- The part lets a pair of stop buffers travel round a robot's base axis, 63° each way.
- It turns on a fixed iron spigot, 370 mm in diameter, with no lubrication.
- It lies in a gap between a shoulder at z = 156 and the end of a turning reducer case at z = 177.
- It carries one upright steel paddle, 25 mm thick. The paddle's root begins 208 mm from the axis and spans z = 156 to 176.
- Paddle and buffers weigh about 3 kg, centred 249 mm from the axis. The buffers are 80 mm across, one flat on each face of the paddle, with their middle at z = 140.
- In a crash the buffers are squeezed in one straight line between two other parts, so the blow does not pass through this one.
- Away from the paddle, keep within 215 mm of the axis.
- Dry, some dust. 300 a year.

Since the blow passes it by, this part only has to guide 3 kg round a spigot and keep it level. A flat ring cut by laser from 20 mm S355 plate is enough.

The thickness leaves 1 mm in the 21 mm gap, so the ring turns freely but cannot tip far. That holds only for plate near its nominal size: 20 mm plate may be rolled up to 1 mm over, and the ring would then jam. Use no plate over 20.4 mm. After welding, lay the ring on a flat table with the paddle over the edge: its top may stand nowhere higher than 20.7 mm. The bore is 371 mm, half a millimetre clear of the spigot all round, which a laser-cut edge can keep without machining. The outside is 412 mm.

Where the paddle stands, the ring runs out in a tongue 50 mm wide with a flat end at 208 mm. The paddle butts against that flat. The tongue is twice the paddle's thickness, so 12.5 mm of edge remains on each side for the weld. Along the paddle there is less room: level with the ring's underside, the buffer's rim begins 4.3 mm from the tongue. A 6 mm fillet clears it if it stops 5 mm above the underside. The ring is zinc plated after welding, so the joint is covered too.

The model, in CadQuery:

```python
"""Stop ring. Its underside is z = 0 here and z = 156 in the brief; the tongue for the paddle points to +x."""

import cadquery as cq

STOP_SPIGOT = 370
STOP_RING_D = 412
STOP_RING_T = 20
PADDLE_T = 25
PADDLE_ROOT = 208

result = (
    cq.Workplane("XY")
    .circle(STOP_RING_D / 2)
    .extrude(STOP_RING_T)
    .union(cq.Workplane("XY").box(PADDLE_ROOT, 2 * PADDLE_T, STOP_RING_T, centered=(False, True, False)))
    .cut(cq.Workplane("XY").circle(STOP_SPIGOT / 2 + 0.5).extrude(STOP_RING_T))
)
```
